- Carries a small track roller that keeps a conveyor belt's edge in line.
- Above: the underside of an aluminium profile, with a slot whose mouth is 8.4 wide. An M5 screw goes up through roller and post into a nut in that slot.
- Below: the track roller, bore 5, outside 17, width 7. Its inner ring is 8.8 across at the face; the outer ring, which turns, begins at 9.2.
- The belt's edge runs between 11.8 and 14 below the profile, and must meet the roller's rim well inside its width.
- Side load: 20 N along the slot, a tenth of the belt's pull.
- 6,000 a year.

This is a spacer with two different ends, so it is drilled, turned and parted off from drawn 12.7 mm 6061 bar in one chucking.

Its length comes from the belt. At 10 mm the roller's rim covers 10 to 17 below the profile, with its middle at 13.5, and the belt's edge stays on it over the whole range.

The foot keeps the full bar diameter and so spans the 8.4 slot mouth with about 2 mm on each side. The last millimetre at the other end is turned down to 8, which bears on the inner ring and leaves the outer ring free. The bore is 5.1 for the M5 screw.

A 20 N push at 13.5 mm is 270 N mm. Along the slot the foot bears on the slot's lips up to 4.8 mm from its axis, which asks 56 N of the screw, far below its clamping force.

CAD program (CadQuery, mm):

```python
"""Edge post."""

import cadquery as cq

EDGE_POST_D = 12.7
EDGE_POST_L = 10
SPACER_BORE = 5.1

EDGE_POST_OUTSIDE = [(4, EDGE_POST_L), (4, EDGE_POST_L - 1), (EDGE_POST_D / 2, EDGE_POST_L - 1)]


def turned(points):
    """Revolves a half section of (radius, z)."""
    return cq.Workplane("XZ").polyline(points).close().revolve(360, (0, 0), (0, 1))


def make_edge_post():
    """Drawn upside down: its foot, at z = 0, spans the profile's slot, and its nose bears on the roller's inner ring only."""
    return turned([(SPACER_BORE / 2, EDGE_POST_L), *EDGE_POST_OUTSIDE, (EDGE_POST_D / 2, 0), (SPACER_BORE / 2, 0)])


result = make_edge_post()
```
